A toy's motor hangs shaft down and drives a nylon wheel beside it. This part goes on the shaft. Measure downward from the end of the motor's boss, in mm.
- Shaft: knurled steel, 1 mm, ending at 1.9.
- Wheel: 26 teeth, module 0.4, 20°, tip radius 5.66, axis 6.92 away, from 0.7 to 1.9. Wanted ratio: 3.25:1.
- Assembly: with this part fitted, the motor is lowered so that its teeth enter the wheel's from above.
- Room: down to 0.55 a 4.8 mm round hole surrounds the shaft. Another wheel turns below 2.45. A fixed post, 2.7 across, stands 3.8 away.
- Duty: 15,000 rpm in both directions, 1 mN m at stall, greased.
- 200,000 a year.

Eight teeth give the 3.25:1. Unshifted, they would need 6.8 mm centres and would be cut thin at the root. Shifting them outward by 0.3 module fills the 6.92 mm and leaves 0.67 mm of plastic between the tooth roots and the bore.

Acetal suits the nylon wheel and moulds such small teeth cleanly. At stall a tooth carries 1 / 1.6 = 0.6 N. The bore is 0.985 mm, a light press on the shaft, and the knurl does the holding.

The pinion is 1.4 mm long and ends level with the shaft, so it covers the wheel's whole 1.2 mm face. At the top it stops 0.5 mm short of the motor's boss, which leaves room for the gate's mark. The lower ends of the teeth have a 0.2 mm chamfer to find the wheel. The tips, at 2.08 mm radius, clear the post by almost 0.4 mm.

The part in OpenSCAD (millimetres):

```openscad
// Motor pinion, built on the shaft's axis. z points up, and the end of the motor's boss lies at z = 25.2.

$fn = 96;
eps = 0.01;

wall = 1.2;
play = 0.2;                   // running clearance of mouldings
press = 0.015;                // a pin's plain shank in plastic; the knurl that holds it stands 0.1 prouder and is not drawn
belly = 14.5;
floor_top = belly + wall;
gear_z = floor_top + play;
gear_face = 2.2;
gear_top = gear_z + gear_face;
plate_z = gear_top + play;
plate_top = plate_z + wall;
tooth_module = 0.4;
pressure_angle = 20;
backlash = 0.1;
dedendum = 1.4;               // long teeth, which stay in mesh when the bearings' play is taken up
pinion_shift = 0.3;
pinion_teeth = 8;
fork_z = plate_top + play;
fork_height = 1.6;
fork_top = fork_z + fork_height;
wheel_face = 1.2;
wheel_gap = 0.25;
pinion_gap = 0.55;            // from the second wheel up to the motor's pinion
second_wheel_z = fork_top + wheel_gap;
second_wheel_top = second_wheel_z + wheel_face;
first_wheel_z = second_wheel_top + pinion_gap;
motor_shaft_d = 1;
motor_pinion_z = first_wheel_z;
motor_pinion_face = 1.4;      // it ends 0.5 under the motor's boss, which leaves room for its gate's mark

function polar(radius, angle) = radius * [cos(angle), sin(angle)];

// Points of the arc from a through b to c.
function arc(a, b, c, steps = 12) =
    let (
        u = b - a,
        v = c - a,
        centre = a + [v.y * (u * u) - u.y * (v * v), u.x * (v * v) - v.x * (u * u)] / (2 * cross(u, v)),
        from = a - centre,
        to = c - centre,
        first = atan2(from.y, from.x),
        sweep = atan2(cross(from, to), from * to)
    )
    [for (i = [0 : steps]) centre + polar(norm(from), first + sweep * i / steps)];

function pitch_radius(count) = tooth_module * count / 2;
function tip_radius(count, shift) = pitch_radius(count) + tooth_module * (1 + 0.7 * shift);

// An involute wheel's outline, with a tooth on +x.
module teeth(count, shift) {
    pitch_r = pitch_radius(count);
    base_r = pitch_r * cos(pressure_angle);
    root_r = pitch_r - tooth_module * (dedendum - shift);
    tip_r = tip_radius(count, shift);
    thickness = tooth_module * (PI / 2 + 2 * shift * tan(pressure_angle)) - backlash / 2;

    function involute(r) =
        let (slope = acos(min(base_r / r, 1)))
        tan(slope) * 180 / PI - slope;

    function flank(r, way, at) =
        polar(r, at + way * (thickness / (2 * pitch_r) * 180 / PI + involute(pitch_r) - involute(r)));

    mid_r = (base_r + tip_r) / 2;
    step = 360 / count;
    polygon([
        for (k = [0 : count - 1])
            let (at = k * step)
            each concat(
                [flank(root_r, -1, at)],
                arc(flank(base_r, -1, at), flank(mid_r, -1, at), flank(tip_r, -1, at)),
                arc(flank(tip_r, 1, at), flank(mid_r, 1, at), flank(base_r, 1, at)),
                [flank(root_r, 1, at)]
            )
    ]);
}

// entry chamfers the lower ends of the teeth, so that they find their mesh as the wheel is lowered.
module wheel(count, start, end, shift, entry) {
    r = tip_radius(count, shift);
    difference() {
        translate([0, 0, start])
            linear_extrude(end - start)
                teeth(count, shift);
        rotate_extrude()
            polygon([
                [r - entry - eps, start - eps],
                [r + 0.1, start - eps],
                [r + 0.1, start + entry + 0.1]
            ]);
    }
}

// A hole down from start to end; mouth chamfers it at start.
module bore(d, start, end, mouth) {
    rotate_extrude()
        polygon([
            [0, start + eps],
            [d / 2 + mouth + eps, start + eps],
            [d / 2, start - mouth],
            [d / 2, end - eps],
            [0, end - eps]
        ]);
}

difference() {
    wheel(pinion_teeth, motor_pinion_z, motor_pinion_z + motor_pinion_face, pinion_shift, entry = play);
    bore(motor_shaft_d - press, motor_pinion_z + motor_pinion_face, motor_pinion_z, mouth = 0.1);
}
```
